Please design the right side plate of a palletizing robot's turning frame, 120 a year. x runs forward from the turning axis, z up from the floor. Its inner face is 224 mm right of the axis.

- It stands on a deck at z 1,113, drilled for M8 at x −425, −365, −245, −185, 185, 245 and 305.
- Two size 35 rails (34 wide, M8 at 80 pitch) lie inside, square to each other: one upright, 690 long, centred at x −295, z 1,600; one level, 520 long, centred at x 82.5, z 1,500.
- Cross members end against it: a beam at x −376, z 1,229; a bulkhead at x −90, z 1,215 to 1,430; a plate at x −442, z 1,275 to 1,680; a stop lug at x −295, z 1,977 to 2,022.
- A front plate sits on its edge at x 360.
- A pin's 56 mm cap passes at x −215, z 1,595.
- The slewing ring's M12 screws come up through the deck at x −100 and 100, partly under the plate, and end level with its foot.
- Two toothed belts run between the deck and a shelf, whose top is at z 1,208 and which reaches from x −513 to 411. The plate shuts them in on this side.

The beam pulls up with 16.5 kN.

The rails must be square to each other and to the deck, so everything that sets them is cut in one set-up: both rail seats, the foot and the front edge. I start from laser-cut S355 plate, 15 mm thick, and keep welding away from it, since heat would pull the seats.

Each seat is 1 mm deep and 34.1 wide. Its edges are shoulders for the 34 mm rail, so the rail's screws only clamp. Foot and front edge are tapped M8 in the middle of the thickness.

The beam's 16.5 kN goes through two M12 screws and two 10 mm dowels. If the dowels took it all, they would shear at 16,500 / (2 x 78.5) = 105 MPa and press on the plate with 16,500 / (2 x 10 x 15) = 55 MPa. The bulkhead has two dowels as well. All four holes are reamed at assembly, together with the cross members, so they line up.

A 70 mm hole lets the pin and its cap through.

The model, in build123d:

```python
"""Right wall."""

import math
from build123d import *

X, Y, Z = Vector(1, 0, 0), Vector(0, 1, 0), Vector(0, 0, 1)
SIDES = (1, -1)  # left (+y) and right
CUT = Mode.SUBTRACT
PITCH = {3: 0.5, 4: 0.7, 5: 0.8, 6: 1, 8: 1.25, 10: 1.5, 12: 1.75, 16: 2}
TAP_DRILL = {3: 2.5, 4: 3.3, 5: 4.2, 6: 5, 8: 6.8, 10: 8.5, 12: 10.2, 16: 14}
CLEAR = {3: 3.4, 4: 4.5, 5: 5.5, 6: 6.6, 8: 9, 10: 11, 12: 13.5, 16: 17.5}
DRILL_POINT = 140
SHIM = 1
LIFT_X, REACH_Z = -215, 1610  # the lines that the pins at the feet of the robot's two arms run on: one upright, one level
LIFT_TRAVEL, REACH_TRAVEL = (1344, 1764), (-27, 196)  # of the two pins along these lines, from buffer to buffer
LIFT_OVERRUN, REACH_OVERRUN = 10, 3  # of each carriage, from the end of its work to its buffer
LIFT_AT = 1595
RING_OUTER_BOLTS = (525, 24)
FACED = 1
DECK_Z = 1098
DECK_T = 16
DECK_TOP = DECK_Z + DECK_T
PLUNGER_TIP = 28
PLUNGER_PRESSED = 3
DECK_X = (-452, 330)
RAIL_Y = 225
WALL_IN = 224
WALL_T = 15
WALL_REAR, WALL_FRONT, WALL_FOOT, WALL_LOW, WALL_TOP, WALL_OVERHANG = -456, 360, DECK_TOP - FACED, 1545, 2022, 7
WALL_WINDOWS, WALL_SILL, WALL_SCREWS = ((-245, -115), (-60, 120), (160, 320)), 1243, (-425, -365, -245, -185, 185, 245, 305)
SHELF_X = (-513, 411)
SHELF_Z = 1208
REACH_PLATE_SCREWS = (1245, 1400, 1520)
REAR_T = 16
REAR_SCREWS = (1298, 1475, 1655)
THRUST_BEAM_T = 40
THRUST_BEAM_Z = 1249
BEAM_END_SCREW = 12
BEAM_END_DOWEL = 32
BULKHEAD_T = 20
BULKHEAD_SCREWS = (1262, 1325, 1385)
BULKHEAD_DOWELS = (1232, 1413)
FRAME_DOWEL = 10
LIFT_RAIL_X, LIFT_RAIL_L, REACH_RAIL_Z, REACH_RAIL_L = -295, 690, 1500, 520
LIFT_BLOCKS, REACH_BLOCKS, BLOCK_STEP = 46, -5, 57  # the middle of each pair of blocks, from its pivot
LIFT_MID, REACH_MID = sum(LIFT_TRAVEL) / 2 + LIFT_BLOCKS, 82.5  # the middles of the rails; the reach rails' rear screws go in past the lift carriage
RAIL_35 = dict(w=34, h=29, pitch=80, m=8, sunk=12, high=55, wide=70, long=112, holes=(50, 50))  # profile rail of size 35, narrow block
BRIDGE_T = 30
BUFFER_H = 38
LIFT_SCREW_X = -376
REACH_TAIL_X = REACH_TRAVEL[0] - BRIDGE_T / 2 - BUFFER_H
TAIL_H = 57
REAR_X, BULKHEAD_X = LIFT_SCREW_X - TAIL_H - SHIM - REAR_T / 2, REACH_TAIL_X - BULKHEAD_T / 2
DOG = (40, 30, 60)
SWITCH_HOLES = 10
LIFT_SWITCH_PAST = 21
REACH_SWITCH_PAST = 19
TOOLING_HOLES = [(-380, 1170), (300, 1170), (-400, 1820), (-160, 1440), (140, 1420)]  # hold the walls while they are milled
LUG_SCREWS = (1988, 2011)
RIM = dict(e=(333, DECK_Z), d=(434, 1213), c=(434, 1538), b=(-56, 2028), a=(-433, 2028), h=(-521, 1764), g=(-521, 1182), f=(-455, DECK_Z))


def side(y):
    """Drawn as (x, z); thickness runs toward -y."""
    return Plane((0, y, 0), x_dir=X, z_dir=-Y)


def at(point, z=Z, x=None):
    z = Vector(z).normalized()
    return Plane(point, x_dir=x or (X if abs(z.X) < 0.9 else Y).cross(z).cross(-z), z_dir=z).location


def polar(r, degrees, z=0):
    return Vector(r * math.cos(math.radians(degrees)), r * math.sin(math.radians(degrees)), z)


def circle_of(pattern, z=0):
    """The holes of a (diameter, count) bolt circle, half a step off the x axis."""
    return [polar(pattern[0] / 2, (k + 0.5) * 360 / pattern[1], z) for k in range(pattern[1])]


def on(place, points):
    return [(place * Pos(p)).position for p in points]


def outline(points):
    """A closed outline; a third number rounds that corner."""
    with BuildSketch() as sketch:
        Polygon(*[tuple(p)[:2] for p in points], align=None)
        for p in points:
            if len(p) > 2:
                fillet(sketch.vertices().sort_by_distance((p[0], p[1], 0))[0], p[2])
    return sketch.sketch


def box_of(x0, x1, y0, y1, r=0):
    return [(x, y, r) if r else (x, y) for x, y in ((x0, y0), (x1, y0), (x1, y1), (x0, y1))]


def slab(plane, shape, thickness, mode=Mode.ADD):
    extrude(plane * (outline(shape) if isinstance(shape, list) else shape), amount=thickness, dir=plane.z_dir, mode=mode)


def drill(points, out, d, depth):
    with Locations([at(p, out) for p in points]):
        Cylinder(d / 2, depth, align=(Align.CENTER, Align.CENTER, Align.MAX), mode=CUT)


def drill_on(points, out, d, depth):
    """A blind hole that ends in its drill's point."""
    drill(points, out, d, depth)
    with Locations([at(Vector(p) - Vector(out).normalized() * depth, -Vector(out)) for p in points]):
        Cone(d / 2, 0, d / 2 / math.tan(math.radians(DRILL_POINT / 2)), align=(Align.CENTER, Align.CENTER, Align.MIN), mode=CUT)


def tap(points, out, m, depth):
    """Blind threads, drilled four pitches deeper."""
    drill(points, out, m, depth)
    drill_on(points, out, TAP_DRILL[m], depth + math.ceil(4 * PITCH[m]))


SWITCH_FEET = [Y * s * SWITCH_HOLES for s in SIDES]


def wall_edge(hand, points):
    """(x, z) points in the middle of a wall's thickness."""
    return [Vector(x, hand * (WALL_IN + WALL_T / 2), z) for x, z in points]


def rail_holes(length, size):
    count = int((length - 30) // size["pitch"]) + 1
    return [(k - (count - 1) / 2) * size["pitch"] for k in range(count)]


def rail_places(hand):
    """The lift rail and the reach rail on one wall: x along the rail, z away from the wall."""
    return at((LIFT_RAIL_X, hand * RAIL_Y, LIFT_MID), -hand * Y, Z), at((REACH_MID, hand * RAIL_Y, REACH_RAIL_Z), -hand * Y, X)


LIFT_DOG, REACH_DOG = Vector(-120, 0, LIFT_BLOCKS + BLOCK_STEP), Vector(REACH_BLOCKS + BLOCK_STEP, 0, -170)  # the dogs that work the switches, from the two pins; only the left wall has switches


def switch_places():
    """On the left wall: two home sensors, and four overtravel switches with x along their plungers. These open 4 mm (lift) and 2 mm (reach) past the end of work, and the dogs pass across them uncrushed."""
    x, z, back = LIFT_X + LIFT_DOG.X - DOG[1], REACH_Z + REACH_DOG.Z - DOG[1], PLUNGER_TIP - PLUNGER_PRESSED
    limits = [at((x - back, WALL_IN, end + LIFT_DOG.Z + s * (LIFT_SWITCH_PAST - LIFT_OVERRUN)), -Y, X) for s, end in zip((-1, 1), LIFT_TRAVEL)]
    limits += [at((end + REACH_DOG.X + s * (REACH_SWITCH_PAST - REACH_OVERRUN), WALL_IN, z - back), -Y, Z) for s, end in zip((-1, 1), REACH_TRAVEL)]
    return limits, [at((x + 10, WALL_IN, REACH_Z + LIFT_DOG.Z), -Y, Z), at((REACH_DOG.X, WALL_IN, z + DOG[1] / 2), -Y, X)]


BEAM_END_SCREWS, BEAM_END_DOWELS = [[(LIFT_SCREW_X + s * x, THRUST_BEAM_Z - THRUST_BEAM_T / 2) for s in SIDES] for x in (BEAM_END_SCREW, BEAM_END_DOWEL)]
BULKHEAD_END_SCREWS, BULKHEAD_END_DOWELS = [[(BULKHEAD_X, z) for z in heights] for heights in (BULKHEAD_SCREWS, BULKHEAD_DOWELS)]
REAR_END_SCREWS = [(REAR_X, z) for z in REAR_SCREWS]
WALL_TIES = {12: BEAM_END_SCREWS, 10: BULKHEAD_END_SCREWS, 8: REAR_END_SCREWS}
WALL_DOWELS = BEAM_END_DOWELS + BULKHEAD_END_DOWELS


def on_wall(hand, points, y=WALL_IN):
    return [Vector(x, hand * y, z) for x, z in points]


hand = -1

inner, front, (tail, nose) = side(hand * WALL_IN), LIFT_RAIL_X + 40, SHELF_X
with BuildPart() as part:
    slab(inner, [(DECK_X[0] - WALL_OVERHANG, WALL_FOOT), (DECK_X[1] + WALL_OVERHANG, WALL_FOOT), (nose, SHELF_Z - 10), (nose, SHELF_Z), (WALL_FRONT, SHELF_Z, 6), (WALL_FRONT, WALL_LOW),
                 (-130, WALL_LOW, 40), (front, 1780), (front, WALL_TOP), (-370, WALL_TOP), (WALL_REAR, 1800), (WALL_REAR, SHELF_Z, 15), (tail, SHELF_Z), (tail, RIM["g"][1])], -hand * WALL_T)
    for window in WALL_WINDOWS:
        slab(inner, box_of(*window, WALL_SILL, 1358 if hand > 0 else 1400, 30), -hand * WALL_T, CUT)
    for p in circle_of(RING_OUTER_BOLTS):  # clear of the tips of the ring's screws
        if abs(p.Y - WALL_IN - WALL_T / 2) < WALL_T:
            slab(inner, box_of(p.X - 15, p.X + 15, WALL_FOOT - 10, WALL_FOOT + 11, 5), -hand * WALL_T, CUT)
    drill(on_wall(hand, [(LIFT_X, LIFT_AT)]), -hand * Y, 70, WALL_T)  # the pin and its cap go in here
    for place, length in zip(rail_places(hand), (LIFT_RAIL_L, REACH_RAIL_L)):
        half = RAIL_35["w"] / 2 + 0.05  # the seat's edges are the rail's shoulders
        slab(Plane(place), box_of(-length / 2 - 8, length / 2 + 8, -half, half, 6), RAIL_Y - WALL_IN, CUT)
        drill(on(place, [(x, 0, 0) for x in rail_holes(length, RAIL_35)]), -hand * Y, 8, WALL_T)
    for m, points in ((8, TOOLING_HOLES), (10, [(LIFT_RAIL_X, z) for z in LUG_SCREWS]), *WALL_TIES.items()):
        drill(on_wall(hand, points), -hand * Y, CLEAR[m], WALL_T)
    drill(on_wall(hand, WALL_DOWELS), -hand * Y, FRAME_DOWEL, WALL_T)
    tap(wall_edge(hand, [(WALL_FRONT, z) for z in REACH_PLATE_SCREWS]), X, 8, 20)
    tap(wall_edge(hand, [(x, WALL_FOOT) for x in WALL_SCREWS]), -Z, 8, 24)
    if hand > 0:
        for place in sum(switch_places(), []):
            drill(on(place, SWITCH_FEET), -Y, 4, WALL_T)

result = part.part
```
